Behind a removable hatch in a shop robot's rounded corner, something must hold the main switch and the brake-release knob, and give the hatch's three 10 mm magnets a face to grip. Seen from outside, with the panel's centreline and the top of the chassis plate as datum, the switch is centred 24 mm right and 41 mm up (16 × 34 mm collar, two M3 screws 52 mm apart in height, 19 × 63 mm case behind), the knob's M12 bush 10 mm left and 41 mm up, and the magnets 42 mm to each side at 17 mm up and on the centreline at 76 mm up. Two M4 threads in the chassis lie 28 mm apart, 14 mm behind the magnets' plane; there is room for 150 mm of width and 110 mm of height, and a technician may pull the knob with 100 N.

Magnets settle the material: the panel must be steel. I cut it from 2 mm S355, bend it once and powder coat it, since bare steel would rust.

It is an L. The wall is 124 mm wide and 88 mm high, which backs all three magnets fully. The foot turns inward for 22 mm, so its screws lie behind the wall and the front stays flat for the hatch.

The switch gets a 17 × 35 mm opening, 0.5 mm clear all round its collar, with two 3.4 mm holes. The knob gets a 12.5 mm hole for its 12 mm bush. All are cut in the same laser pass as the outline.

A pull of 100 N at 41 mm gives 4,100 N mm at the bend. The foot is held by two screws close together, so I count only 50 mm of the width: 4,100 / (50 × 2² / 6) = 123 MPa, about a third of the steel's yield.

CAD program (OpenSCAD, mm):

```openscad
/*
Service panel. Stands behind the hatch, and carries the main switch and the brakes' pull knob.

Drawn where it stands in the robot: z = 0 is the floor and the chassis plate's top is z = 119, so a height of 160 here is 41 in the brief.
The front looks out of the left rear corner, 36 degrees round from straight back.
*/

$fn = 96;
eps = 0.01;

SIDES = [-1, 1];
CLEAR_3 = 3.4;  // clearance holes, ISO 273 medium
CLEAR_4 = 4.5;
SEAM = 1;  // the switch's opening is so much larger than its collar, and the knob's hole half as much larger than its bush
TAPER = 2;  // the sides close in toward the front
SPLIT_Y = -141;  // widest line, where the rear covers end
HALF = 266;  // outline at the light strip
REAR_Y = -260;
SKIRT_HALF = HALF + 2;
SKIRT_REAR = [REAR_Y - 7, 117, 7];  // y, corner radius, bow
SCALLOP_ANGLE = 36;
BEND_R = 2;  // inside radius

CASTOR_H = 100;
ROCKER_T = 3;
ROCKER_GAP = 10;
ROCKER_TOP = CASTOR_H + ROCKER_T;
PLATE_T = 6;
CHASSIS_Z = ROCKER_TOP + ROCKER_GAP;
CHASSIS_TOP = CHASSIS_Z + PLATE_T;

// service panel, so far out from the corner's centre
PANEL_OUT = 78;
PANEL_W = 124;
PANEL_H = 88;
PANEL_FOOT = 22;
PANEL_T = 2;
PANEL_FEET = [for (i = SIDES) [i * 28 / 2, -14]];  // across the panel and out from it
BREAKER_AT = [24, 160];
BREAKER_BOSS = [16, 34, 1];
BREAKER_HOLES = [for (j = SIDES) [0, j * 52 / 2]];
RELEASE_AT = [-10, 160];
RELEASE_D = 12;

// Centre of an outline's right rear corner.
function rear_corner(half, rear) =
    let (
        y = rear[0], r = rear[1], bow = rear[2],
        x = (half - r / cos(TAPER) - (y + r - SPLIT_Y) * tan(TAPER)) / (1 + tan(bow / 2) * tan(TAPER))
    )
    [x, y + r + x * tan(bow / 2)];

CORNER = rear_corner(SKIRT_HALF, SKIRT_REAR);

function arc(centre, r, from, to, steps = 24) =
    [for (i = [0:steps]) let (a = from + (to - from) * i / steps) centre + r * [cos(a), sin(a)]];

// Stands its children at the panel's front: x runs across, -y out and z up.
module at_panel() {
    translate([-CORNER[0], CORNER[1], 0])
        rotate([0, 0, -SCALLOP_ANGLE])
            translate([0, -PANEL_OUT, 0])
                children();
}

// The section of the bent sheet: x runs out and y up.
module folded() {
    bend = [-BEND_R - PANEL_T, CHASSIS_TOP + BEND_R + PANEL_T];
    polygon(concat(
        [[-PANEL_FOOT, CHASSIS_TOP]],
        arc(bend, BEND_R + PANEL_T, -90, 0),
        [[0, CHASSIS_TOP + PANEL_H], [-PANEL_T, CHASSIS_TOP + PANEL_H]],
        arc(bend, BEND_R, 0, -90),
        [[-PANEL_FOOT, CHASSIS_TOP + PANEL_T]]
    ));
}

// Openings in the front: x runs across and y up.
module openings() {
    w = BREAKER_BOSS[0];
    h = BREAKER_BOSS[1];
    r = BREAKER_BOSS[2];
    translate(BREAKER_AT) {
        offset(r = r)
            square([w + SEAM - 2 * r, h + SEAM - 2 * r], center = true);
        for (p = BREAKER_HOLES)
            translate(p)
                circle(d = CLEAR_3);
    }
    translate(RELEASE_AT)
        circle(d = RELEASE_D + SEAM / 2);
}

module plate() {
    difference() {
        rotate([90, 0, -90])
            linear_extrude(height = PANEL_W, center = true)
                folded();
        rotate([90, 0, 0])
            translate([0, 0, -PANEL_T - eps])
                linear_extrude(height = PANEL_T + 2 * eps)
                    openings();
        for (p = PANEL_FEET)
            translate([p[0], -p[1], CHASSIS_TOP - eps])
                cylinder(d = CLEAR_4, h = PANEL_T + 2 * eps);
    }
}

at_panel() plate();
```
